Design the main frame of a 9 kg quadcopter, 4,000 a year. Datum: the centre line at arm height, nose toward -y.

- Arms: four metal tangs, 25 wide, 26 high and 26 long. The front arms' lines cross the centre line at y = -78, swept 30° forward, and their sockets end 94 mm out. The rear ones cross at y = 73, swept 34° back, and end 90 mm out. Two M3 screws hold each from above and three from below. Each rotor lifts up to 44 N, at most 330 mm beyond its socket. A 13 mm way for cables leads inward.
- Below: a cover meets the frame at z = -13 with eight screws. 
- Above: two 1.35 kg packs slide in on runners at z = 17. A wall between them takes three screws through the frame's top, at x = 0, y = -40, 30 and 96, and a bulkhead ahead of them two, at x = ±40, y = -70.5.
- Inside: a power board hangs on four screws at x = ±34, y = -42 and 50, z = 8. A radio and a satellite receiver hang on two each at x = ±19.5, z = 10, at y = -63 and 84. Cables rise into the nose through a 66 x 34 opening at y = -96.
- Sides: legs on faces at x = ±58, four screws each, at y = ±20, z = -7 and 10. Their splay would spread the frame, so a flat tie joins its sides from below, with four screws at x = ±45, y = ±20, z = -12.
- Nose: a payload bracket at y = -137, with two screws 32 apart.

Outdoor use, -20 to 50 °C. Mould slides cannot run at a skew.

Four skewed sockets, leg pads and pack guides in one piece call for a moulding, and the arm loads for glass-filled nylon, PA6-GF30. It is a tray 30 mm deep, open downward, so one core forms the inside. Since no slide runs along the arms, the sockets are open below too, with grooves and peg holes for their welded floors.

An arm's moment is 44 N x 0.33 m = 14.5 N m. Lift presses the arm's top against the socket's end and pulls the tang outward below. Over the tang's 26 mm height that is 560 N on the three bottom screws, or 18 MPa on the socket's 3.5 mm welded floor. The floor's two weld tongues, 25 x 1.2 mm each, pass it on to the frame at 9 MPa in shear. A 2.8 mm web runs straight across between the front sockets and carries their moments across the nose.

An open tray twists easily, so the cover has to work with it. Ribs 1.5 mm thick tie the eight screw bosses to the walls, and the bosses' tapered ends stand 1.5 mm proud to take the shear off the screws. The leg pads are moulded by side slides. The four 13 mm cable ways lie at a skew and are drilled in a jig.

The part in CadQuery (millimetres):

```python
"""Centre frame."""

import math
import cadquery as cq

SIDES = (1, -1)
Z = cq.Vector(0, 0, 1)


def pairs(*points):
    """Each point and its twin across the centre line."""
    return [(side * p[0], *p[1:]) for p in points for side in SIDES]


def whole(*half):
    """A closed outline from its half on +x."""
    return [*half, *((-p[0], *p[1:]) for p in reversed(half))]


FRAME_WALL = 2.2
DRAFT, LEAST_DRAFT = 1.0, 0.6
PILOT = 2.3
CLEAR = 3.4
BOSS_D = 6.0
SMALL_PILOT = 1.7
SMALL_BOSS_D = 4.6
GASKET_W = 1.6
LIP = 0.8
RIM_W = LIP + GASKET_W + 0.2  # a wall's width where it carries a gasket
RIM_Z = -13
FRAME_TOP = 17
CEILING = FRAME_TOP - FRAME_WALL
NOSE_Y, BAY_Y, TAIL_Y = -136, -66, 122
FACE_HALF, BODY_HALF, WAIST_HALF, CHEEK_Y = 34, 63, 57, -100
HULL = whole((FACE_HALF, NOSE_Y, 8), (BODY_HALF, CHEEK_Y, 8), (BODY_HALF, BAY_Y + 4, 14), (WAIST_HALF, -42, 14), (WAIST_HALF, 96, 14), (36, TAIL_Y, 14))
HULL_FLARE = 0.5
STUB = 33
STUB_R = 6
STUB_LENGTH = 44
STUB_STRAIGHT = 20
STUB_FLARE = 17
STUB_SOCKET, STUB_WALL_END, STUB_WAY = 27.3, 31, 13  # the tang's socket, the far side of its end wall, the cables' hole
STUB_PEGS, STUB_PEG_D = [(-23, 15.4 * side) for side in SIDES], 2  # place a stub's floor for its weld
WELD_TONGUES, WELD_GROOVE, WELD_DEPTH = [(-14, 14.8 * side) for side in SIDES], (25, 1.2), 1.5
WELD_TRAP = 0.4
BELLY_SCREWS = pairs((25, -122), (44, -54), (42, 64), (20, 106))
BELLY_SPIGOT = 1.5
BELLY_SPIGOT_LEAD = 10
BRACE_HEADINGS = [(-45,), (-45, 45), (-45, 45), (45, 135)]  # of the ribs at each pair of bosses
BRACE_LENGTH = 30
FRAME_BRACE_T = 1.5
SPAR_Y, SPAR_T, SPAR_HALF = -123, 2.8, 40  # a web between the front stubs carries the arms' moment straight across the nose
SPRUE_PAD = (30, 0)  # faces a pack
CABLE_WAY = (0, -96, 66, 34)  # x, y, width, length
BRACKET_SCREWS, BRACKET_Y = pairs((16, 4.5)), NOSE_Y - 1
LEG_SCREWS, LEG_PAD_X, LEG_PILOT = pairs((20, -7), (20, 10)), 58, 9.6
TIE_SCREWS = pairs((45, -20), (45, 20))
TIE_Z = RIM_Z + 1
POWER_BOARD_AT = (0, 4, 8)
POWER_BOARD_HOLES = pairs((34, -46), (34, 46))
RADIO_AT = (0, -63, 10)
RTK_AT = (0, 84, 10)
MODULE_HOLES = pairs((19.5, 0))
SPINE_SCREWS_Y = (-40, 30, 96)
BULKHEAD_SCREWS = pairs((40, BAY_Y - 4.5))
RUNNERS_X = (14, 48)
RUNNER_W = 2.4
ARMS = [  # y, heading, seam: the arm's line crosses the centre line at y, and its socket ends at seam
    (-78, -30, 94),  # front left
    (-78, 210, 94),  # front right
    (73, 34, 90),  # rear left
    (73, 146, 90),  # rear right
]
TANG = (25, -2 * RIM_Z)
TANG_SCREWS = [(-7, 6.5), (-7, -6.5), (-18, 0)]


def level(z):
    """Sketch plane in x and y, facing up."""
    return cq.Plane.named("XY", (0, 0, z))


def across(y):
    """Sketch plane in x and z, facing the nose."""
    return cq.Plane.named("XZ", (0, y, 0))


def along(x):
    """Sketch plane in y and z, facing +x."""
    return cq.Plane.named("YZ", (x, 0, 0))


def slope(length, angle=DRAFT):
    return length * math.tan(math.radians(angle))


def anticlockwise(points):
    area = sum(a[0] * b[1] - b[0] * a[1] for a, b in zip(points, [*points[1:], points[0]]))
    return list(points) if area > 0 else list(points)[::-1]


def outline(points, on):
    """A polygon with round corners; a point's third number is its radius."""
    points = anticlockwise(points)
    corners = []
    for before, here, after in zip([points[-1], *points], points, [*points[1:], points[0]]):
        at, radius = cq.Vector(*here[:2]), here[2]
        back, on_to = (cq.Vector(*before[:2]) - at).normalized(), (cq.Vector(*after[:2]) - at).normalized()
        half = back.getAngle(on_to) / 2
        run = radius / math.tan(half)
        corners.append([at + back * run, at + (back + on_to).normalized() * (radius / math.sin(half) - radius), at + on_to * run] if radius else [at])
    edges = []
    for corner, following in zip(corners, [*corners[1:], corners[0]]):
        if len(corner) > 1:
            edges.append(cq.Edge.makeThreePointArc(*corner))
        if (following[0] - corner[-1]).Length > 1e-6:
            edges.append(cq.Edge.makeLine(corner[-1], following[0]))
    return cq.Wire.assembleEdges(edges).moved(on.location)


def oblong(width, height, r=0, at=(0, 0)):
    return [(at[0] + u * width / 2, at[1] + v * height / 2, r) for u, v in ((-1, -1), (1, -1), (1, 1), (-1, 1))]


def inset(points, by):
    """The polygon with every side moved inward; its corner radii follow."""
    points, moved = anticlockwise(points), []
    for before, here, after in zip([points[-1], *points], points, [*points[1:], points[0]]):
        first, second = (Z.cross((cq.Vector(*b[:2]) - cq.Vector(*a[:2])).normalized()) for a, b in ((before, here), (here, after)))
        at = cq.Vector(*here[:2]) + (first + second) * (by / (1 + first.dot(second)))
        radius = here[2] - math.copysign(1, first.cross(second).z) * by if here[2] else 0
        moved.append((at.x, at.y, radius))
    return moved


def blend(*wires):
    return cq.Solid.makeLoft(list(wires), True)


def pad(points, on, depth, draft):
    """A body that rises from a polygon; draft narrows it."""
    far = cq.Plane(on.location * cq.Location((0, 0, depth)))
    return blend(outline(points, on), outline(inset(points, slope(depth, draft)), far))


def tiers(plan, levels):
    """A body through one plan at several (height, inset) levels."""
    return blend(*(outline(inset(plan, by), level(z)) for z, by in levels))


def group(solids):
    return cq.Workplane("XY").newObject(list(solids))


def posts(points, on, d, depth, draft=0):
    """Round posts that have the diameter d on the plane; draft widens them from there."""
    way, far = cq.Vector(0, 0, math.copysign(1, depth)), d / 2 + slope(abs(depth), draft)
    if draft:
        post = cq.Solid.makeCone(d / 2, far, abs(depth), cq.Vector(0, 0, 0), way)
    else:
        post = cq.Solid.makeCylinder(d / 2, abs(depth), cq.Vector(0, 0, 0), way)
    return cq.Workplane(on).pushPoints(points).eachpoint(lambda at: post.moved(at), True)


def holes(points, on, d, depth, draft=0):
    """Round holes that have the diameter d on the plane; draft narrows them from there."""
    return posts(points, on, d, depth, -draft)


CENTRE = [(0, 0)]


def root_of(arm):
    """At the end of the frame's stub."""
    y, heading, seam = arm
    return cq.Location((0, y, 0), (0, 0, 1), heading) * cq.Location((seam, 0, 0))


def station(arm, x, lean=0):
    """A sketch plane across a stub; it may lean about the frame's rim, for draft."""
    return cq.Plane(root_of(arm) * cq.Location((x, 0, RIM_Z), (0, 1, 0), -lean) * cq.Location((0, 0, -RIM_Z)) * along(0).location)


def shifted(points, at):
    return [(p[0] + at[0], p[1] + at[1]) for p in points]


SPINE_SCREWS = [*((0, y) for y in SPINE_SCREWS_Y), *BULKHEAD_SCREWS]
POWER_SCREWS = shifted(POWER_BOARD_HOLES, POWER_BOARD_AT)
MODULE_SCREWS = shifted(MODULE_HOLES, RADIO_AT) + shifted(MODULE_HOLES, RTK_AT)


def pack_guides(z, height):
    """Ribs that guide the packs' runners; they flare at the mouth, where a bar shuts the lane between them."""
    inner, outer = (x + RUNNER_W / 2 + 0.3 for x in RUNNERS_X)
    rib, start, mouth = 1.8, -59, 107.8
    ribs = [[(inner, start), (inner + rib, start), (inner + rib, 88), (inner + 8.8, mouth - rib), (outer - 6, mouth - rib), (outer - 6, mouth), (inner + 7.5, mouth), (inner, 88.4)],
            [(outer, start), (outer + rib, start), (outer + rib, 72), (outer + 3 + rib, 84), (outer + 3, 84.4), (outer, 72.4)]]
    return group(pad([(side * x, y, 0.6) for x, y in points], level(z), height, DRAFT) for points in ribs for side in SIDES)


def stub_width(x):
    return STUB + STUB_FLARE * max(-x - STUB_STRAIGHT, 0) / (STUB_LENGTH - STUB_STRAIGHT)


def boss_braces(z, thickness):
    """Ribs that tie the belly screws' bosses to the walls, so that frame and belly twist as one closed box."""
    return group(pad(oblong(BRACE_LENGTH, thickness, 0, (side * BRACE_LENGTH / 2, 0)), cq.Plane(cq.Location((side * x, y, z), (0, 0, 1), side * angle)), 30, -LEAST_DRAFT)
                 for (x, y), angles in zip(BELLY_SCREWS[::2], BRACE_HEADINGS) for angle in angles for side in SIDES)


def on_stubs(points):
    return [(root_of(arm) * cq.Location((*p, 0))).toTuple()[0][:2] for arm in ARMS for p in points]


def arch(width, top, r, foot=RIM_Z):
    return whole((width / 2, foot, 0), (width / 2 - slope(top - foot, LEAST_DRAFT), top, r))


def frame_room():
    """The hollow in the frame, less the bosses and ribs that stand in it."""
    room = cq.Workplane(obj=tiers(HULL, [(RIM_Z - 1, RIM_W - 0.1 - HULL_FLARE), (CEILING, FRAME_WALL + 0.1)]))
    for arm in ARMS:
        room = room.union(blend(*(outline(arch(stub_width(x) - 7, TANG[1] / 2 - 0.2, 0.8, RIM_Z - 1), station(arm, x, LEAST_DRAFT)) for x in (-STUB_WALL_END, -STUB_LENGTH))))
    room = (
        room.cut(posts(BELLY_SCREWS, level(RIM_Z), BOSS_D, 30, LEAST_DRAFT))
        .cut(posts(POWER_SCREWS, level(POWER_BOARD_AT[2]), SMALL_BOSS_D, 10, DRAFT))
        .cut(posts(MODULE_SCREWS, level(RADIO_AT[2]), SMALL_BOSS_D, 10, DRAFT))
    )
    screw_ribs = [pad(oblong(20, 5.6, 2, (x + math.copysign(7, x), y)), level(TIE_Z), 30, -LEAST_DRAFT) for x, y in TIE_SCREWS]
    screw_ribs += [pad(oblong(5.4, 12, 2, (x, NOSE_Y + 1.5)), level(z - 5), 30, -LEAST_DRAFT) for x, z in BRACKET_SCREWS]
    cross_ribs = [pad(oblong(2 * WAIST_HALF, 1.4, 0, (0, y)), level(CEILING - 4), 5, -DRAFT) for y, _ in LEG_SCREWS[:2]]
    spar = whole((SPAR_HALF + 10, SPAR_Y - SPAR_T / 2, 0), (SPAR_HALF + 10, SPAR_Y, 0), (SPAR_HALF, SPAR_Y + SPAR_T / 2, 0))  # it thins where it runs into the stubs' walls
    return (
        room.cut(group(screw_ribs))
        .cut(group(cross_ribs))
        .cut(pad(spar, level(TIE_Z), 30, -LEAST_DRAFT))
        .cut(boss_braces(TIE_Z, FRAME_BRACE_T))
    )


def centre_frame_moulding():
    frame = cq.Workplane(obj=tiers(HULL, [(RIM_Z, -HULL_FLARE), (FRAME_TOP, 0)]))
    for arm in ARMS:
        frame = frame.union(blend(outline(arch(STUB, STUB / 2, STUB_R), station(arm, 0, LEAST_DRAFT)), outline(arch(STUB, STUB / 2, STUB_R), station(arm, -STUB_STRAIGHT)),
                                  outline(arch(STUB + STUB_FLARE, STUB / 2, STUB_R), station(arm, -STUB_LENGTH))))
    frame = frame.union(cq.Workplane(across(BRACKET_Y)).center(0, BRACKET_SCREWS[0][1]).rect(44, 12).extrude(-2).edges("|Y").fillet(3))
    frame = frame.union(cq.Workplane(across(TAIL_Y + 1)).center(0, 5).rect(44, 16).extrude(2).edges("|Y").fillet(5))  # type plate
    for side in SIDES:
        frame = frame.union(cq.Workplane(along(side * LEG_PAD_X)).center(0, 1.5).rect(52, 27).extrude(-side * 2).edges("|X").fillet(3))
    frame = frame.cut(frame_room())
    for arm in ARMS:
        frame = frame.cut(blend(*(outline(arch(TANG[0] + 1, TANG[1] / 2, 0.8, RIM_Z - 1), station(arm, x, -LEAST_DRAFT)) for x in (1, -STUB_SOCKET))))
    frame = frame.cut(cq.Workplane(level(CEILING - 0.1)).center(*CABLE_WAY[:2]).rect(*CABLE_WAY[2:]).extrude(3).edges("|Z").fillet(8))
    frame = (
        frame.union(pack_guides(FRAME_TOP - 0.5, 2.5))
        .union(posts([SPRUE_PAD], level(FRAME_TOP + 2), 7, -2.5, DRAFT))
        .union(posts(BELLY_SCREWS, level(RIM_Z), BOSS_D, -BELLY_SPIGOT, -BELLY_SPIGOT_LEAD))
        .cut(holes(BELLY_SCREWS, level(RIM_Z - BELLY_SPIGOT), PILOT, 20 + BELLY_SPIGOT, LEAST_DRAFT))
        .cut(holes(TIE_SCREWS, level(TIE_Z), PILOT, 20, LEAST_DRAFT))
        .cut(holes(POWER_SCREWS, level(POWER_BOARD_AT[2]), SMALL_PILOT, 6.5))
        .cut(holes(MODULE_SCREWS, level(RADIO_AT[2]), SMALL_PILOT, 5.6))
        .cut(holes(SPINE_SCREWS, level(FRAME_TOP), CLEAR, -3))
        .cut(holes(BRACKET_SCREWS, across(BRACKET_Y), PILOT, -7.5))
    )
    for side in SIDES:
        frame = frame.cut(holes(LEG_SCREWS, along(side * LEG_PAD_X), PILOT, -side * LEG_PILOT))
    frame = frame.cut(holes(on_stubs(TANG_SCREWS[:2]), level(FRAME_TOP), CLEAR, -5))
    frame = frame.cut(holes(on_stubs(STUB_PEGS), level(RIM_Z), STUB_PEG_D, 2.5))
    grooves = [pad(oblong(*WELD_GROOVE, WELD_GROOVE[1] / 2), cq.Plane(root_of(arm) * cq.Location((*at, RIM_Z))), WELD_DEPTH + WELD_TRAP, DRAFT) for arm in ARMS for at in WELD_TONGUES]
    return frame.cut(group(grooves))


frame = centre_frame_moulding()
for arm in ARMS:
    frame = frame.cut(holes(CENTRE, station(arm, 1 - STUB_SOCKET), STUB_WAY, -6))

result = frame
```
